- The only way in for a mist blower's air: from a filter at the rear of a robot to the blower's side inlet. It must not draw in fog from inside the body.
- Datum: midway between two M4 clinch nuts, 32 mm apart vertically, on the frame's rear face; x outward to the side, y rearward, z up.
- Filter: centre at x −54, z 0; frame 96 × 108 mm of soft sponge. Its inner face is a cone round an upright axis at (−138, −105), radius 185.5 mm at z 0, leaning in 1.2 degrees upward.
- Blower inlet: 50 mm, facing +x, centre (−70, −126, 3.6). A 52 × 66 mm sponge ring, 6 mm thick, seals it and wants about 28% of squeeze.
- The passage forward runs between the blower and the frame's edge at x −10.
- About 2 mbar, damp air; 300 a year.

Two sealed ends at right angles and a bend between them make this a moulding. ABS is enough for damp air at 2 mbar.

A box of 80 × 92 mm faces the filter. Its rim follows the filter's cone and presses 2.5 mm into the sponge frame, so no separate seal is needed there.

From the box's floor a narrower leg, 42 × 76 mm at its root, runs forward beside the blower. A 52 mm hole in its side faces the inlet. The wall stands 4.35 mm from the blower, which squeezes the 6 mm ring by 28% as long as the leg is held there. Beside the inlet the leg still has about 34 × 68 = 2,300 mm² inside, more than the inlet's 1,960 mm², so it does not throttle the fan.

One ear with two M4 holes holds the duct on the frame, but alone it is too weak to keep the inlet sealed. Even a soft ring pushes back with about 40 N, 127 mm from the ear: that would be 70 MPa in the ear's 48 × 3 mm section, where ABS yields at about 40, so the ear would bend and the ring would lose most of its squeeze. A plain ABS block therefore takes this push, between the leg's flat outer side and the frame's side wall, whose inner face is at x 10. It is 36.3 × 12 × 60 mm (x, y, z), centred at (−8.2, −124, 4). It is a piece of its own, asked of the frame's designer, because a prop moulded on the leg would not pass the frame's edge at x −10 when the duct comes in from the rear. The model still lacks the block, and it must be added before the duct is made: without it the inlet does not stay sealed. The block is slid in last, while the leg is pressed toward the blower, and comes out first. The ring's push holds it: even if the sponge tires to 20 N, friction of 0.2 on two faces gives 8 N, against a weight of 0.3 N. The box has 3 mm walls at its floor, thinner toward the rim, and the leg 2.5 mm, with 0.6 degrees of draft. Only the side hole needs a slide in the mould.

The part in FreeCAD (millimetres):

```python
"""Air duct. The blower's only way in, drawn where it stands in the robot: the brief's datum lies at (138, 105, 900), with the same axes."""

import FreeCAD as App
import Part
from FreeCAD import Vector
from math import hypot, radians, sqrt, tan

SKIN = 3  # wall of covers and shells
WALL = 2.5  # wall of the mouldings
DRAFT = 0.6  # of hidden moulded faces
INNER_R, OUTER_R = WALL / 2, 1.5 * WALL  # where two moulded walls meet
WAIST, BODY_NECK = (206, 540), (196.5, 998)
VENT_X = 84
VENT_Z = 900
FILTER = (96, 108, 10)  # behind the inlet, against the robot's own fog
POD_BACK = -105
CLEAR = {3: 3.4, 4: 4.5, 5: 5.5, 6: 6.6, 8: 9}
THIN_T = 2
UPRIGHT_Y = -POD_BACK
SHELF_TOP = 723
GASKET_SET = 2.8
CHAMBER_H = 105
CHAMBER_FOOT_H = 9
CHAMBER_Z = SHELF_TOP + THIN_T + CHAMBER_FOOT_H
CHAMBER_LID_Z = CHAMBER_Z + CHAMBER_H + GASKET_SET
BLOWER_AXIS = (-21, 56)
INLET_SEAL = (66, 52, 6)
AIR_LEG, AIR_LEG_X, AIR_BOX, AIR_BOX_SET = (42, 76), 92, (80, 92), 2.5  # the duct from filter to blower; its rim presses into the filter's frame
AIR_EAR, AIR_SCREW_X, AIR_SCREW_Z = (32, 48), 138, (884, 916)


def rounded(size, corner, at, y):
    """Rounded rectangle, square to the Y axis."""
    a, b = size[0] / 2, size[1] / 2
    k = corner * (1 - sqrt(0.5))

    def point(x, z):
        return Vector(at[0] + x, y, at[1] + z)

    edges = [
        Part.LineSegment(point(corner - a, -b), point(a - corner, -b)),
        Part.Arc(point(a - corner, -b), point(a - k, k - b), point(a, corner - b)),
        Part.LineSegment(point(a, corner - b), point(a, b - corner)),
        Part.Arc(point(a, b - corner), point(a - k, b - k), point(a - corner, b)),
        Part.LineSegment(point(a - corner, b), point(corner - a, b)),
        Part.Arc(point(corner - a, b), point(k - a, b - k), point(-a, b - corner)),
        Part.LineSegment(point(-a, b - corner), point(-a, corner - b)),
        Part.Arc(point(-a, corner - b), point(k - a, k - b), point(corner - a, -b)),
    ]
    return Part.Wire([edge.toShape() for edge in edges])


def drafted(size, corner, at, length, draft=DRAFT):
    """Rounded block that runs forward from the floor, or back if length is negative, and narrows by the draft."""
    inset = abs(length) * tan(radians(draft))
    end = rounded([side - 2 * inset for side in size], corner - inset, at, AIR_FLOOR - length)
    return Part.makeLoft([rounded(size, corner, at, AIR_FLOOR), end], True, True)


def edges_at(shape, y):
    return [e for e in shape.Edges if abs(e.CenterOfMass.y - y) < 1e-3]


def hole(at, d, depth, axis):
    """Plain hole that reaches depth to both sides of the point."""
    return Part.makeCylinder(d / 2, 2 * depth, at - axis * depth, axis)


BLOWER_Z = CHAMBER_LID_Z + SKIN + GASKET_SET
AIR_FLOOR = UPRIGHT_Y + SKIN  # between the duct's box and its leg
AIR_LEG_AT = (AIR_LEG_X, BLOWER_Z + BLOWER_AXIS[1])
INLET = Vector(AIR_LEG_X - AIR_LEG[0] / 2 + (AIR_FLOOR - BLOWER_AXIS[0]) * tan(radians(DRAFT)), BLOWER_AXIS[0], AIR_LEG_AT[1])


def air_leg(inset=0):
    """The part of the air duct that reaches forward beside the blower, as a solid; a loose block props its flat outer side against the frame."""
    length = AIR_FLOOR - BLOWER_AXIS[0] + AIR_LEG[1] / 2 - inset
    leg = drafted([side - 2 * inset for side in AIR_LEG], 6 - inset, AIR_LEG_AT, length)
    return leg.makeFillet(OUTER_R - inset, edges_at(leg, AIR_FLOOR - length))


middle, depth = (VENT_X, VENT_Z), AIR_BOX[1]
hollow = drafted([side - 2 * SKIN for side in AIR_BOX], 6 - SKIN, middle, -depth, -DRAFT)
hollow = hollow.makeFillet(SKIN / 2, edges_at(hollow, AIR_FLOOR))

duct = drafted(AIR_BOX, 6, middle, SKIN)
duct = duct.makeFillet(WALL, edges_at(duct, AIR_FLOOR - SKIN))
duct = duct.fuse(drafted(AIR_BOX, 6, middle, -depth)).removeSplitter()
ear = drafted(AIR_EAR, 4, (AIR_SCREW_X + 8 - AIR_EAR[0] / 2, VENT_Z), SKIN)
duct = duct.fuse(ear).removeSplitter()
duct = duct.cut(hollow)

# the rim follows the inside of the body, between its waist and its neck
body_h = BODY_NECK[1] - WAIST[1]
slope = (WAIST[0] - BODY_NECK[0]) / body_h
body_inset = (SKIN + FILTER[2] - AIR_BOX_SET) * hypot(1, slope)
body = Part.makeCone(WAIST[0] - body_inset, BODY_NECK[0] - body_inset, body_h, Vector(0, 0, WAIST[1]))
duct = duct.common(body).removeSplitter()

duct = duct.fuse(air_leg()).removeSplitter()
root = [
    e
    for e in edges_at(duct, AIR_FLOOR - SKIN)
    if abs(e.CenterOfMass.x - AIR_LEG_AT[0]) < AIR_LEG[0] / 2 and abs(e.CenterOfMass.z - AIR_LEG_AT[1]) < AIR_LEG[1] / 2
]
duct = duct.makeFillet(INNER_R, root)
duct = duct.cut(air_leg(WALL))
duct = duct.cut(hole(INLET, INLET_SEAL[1], 2 * WALL, Vector(1, 0, 0)))
for z in AIR_SCREW_Z:
    duct = duct.cut(hole(Vector(AIR_SCREW_X, AIR_FLOOR, z), CLEAR[4], SKIN, Vector(0, -1, 0)))

result = duct.removeSplitter()
Part.show(result)
```
